A sheet cover over the belt drive of a welding positioner needs two supports, 120 a year in all.

They stand on a steel plate 6 mm thick, which has an 8.3 mm hole for each. The inner face of the cover lies 75 mm above the plate. The cover is 2 mm sheet, held to each support by one M6 × 12 button screw, and comes off whenever the belt is changed. The supports stay on the plate.

Wherever the motor stands, the outside of the belt runs at least 21 mm from the support's axis. It must never touch, even when it flaps. Dust and the odd knock against the cover are normal. Nothing may stand out behind the plate.

The cover comes off often and the support never does, so one end is threaded and the other is welded. It is turned from S235 bar, which suits the weld.

At the foot, a spigot 8 mm across and 5 mm long drops into the plate's hole and places the post without a jig. It ends 1 mm below the far face, so nothing stands out there. The shoulder above it rests on the plate and keeps the post square.

The body is 75 mm long, which sets the height of the cover, and 14 mm across. That leaves 21 - 7 = 14 mm to the belt and 4 mm of wall round the M6 thread.

The thread is 14 mm deep, with the drilling going on to 18 mm. The screw enters 10 mm after passing the sheet, so it clamps before it reaches the bottom.

The part in FreeCAD (millimetres):

```python
"""Cover post."""

import FreeCAD as App
import Part
from FreeCAD import Vector

MOTOR_PLATE_Y = 125
MOTOR_PLATE_T = 6
BELT_COVER_Y = 206
POST_D = 14
POST_L, POST_SPIGOT, POST_THREAD = BELT_COVER_Y - MOTOR_PLATE_Y - MOTOR_PLATE_T, (8, 5), 14
PITCH = {3: 0.5, 4: 0.7, 5: 0.8, 6: 1, 8: 1.25, 10: 1.5, 12: 1.75}


def half_section(points):
    """The section of a turned piece, from (diameter, z) points."""
    corners = [Vector(d / 2, 0, z) for d, z in points]
    return Part.Face(Part.makePolygon(corners + corners[:1]))


def turned(outer, inner=None):
    """The closed section between two contours that both rise in z."""
    return half_section(outer + (inner[::-1] if inner else [(0, outer[-1][1]), (0, outer[0][1])]))


def rod(d, length, edge=1):
    return [(d - 2 * edge, 0), (d, edge), (d, length - edge), (d - 2 * edge, length)]


POST_CONTOUR = [(POST_SPIGOT[0] - 1, -POST_SPIGOT[1]), (POST_SPIGOT[0], 0.5 - POST_SPIGOT[1]), (POST_SPIGOT[0], 0), *rod(POST_D, POST_L, 0.5)]

post = turned(POST_CONTOUR).revolve(Vector(0, 0, 0), Vector(0, 0, 1), 360)
for radius, depth in [(3, POST_THREAD), ((6 - PITCH[6]) / 2, POST_THREAD + 4)]:
    post = post.cut(Part.makeCylinder(radius, depth, Vector(0, 0, POST_L - depth)))

result = post
Part.show(result)
```
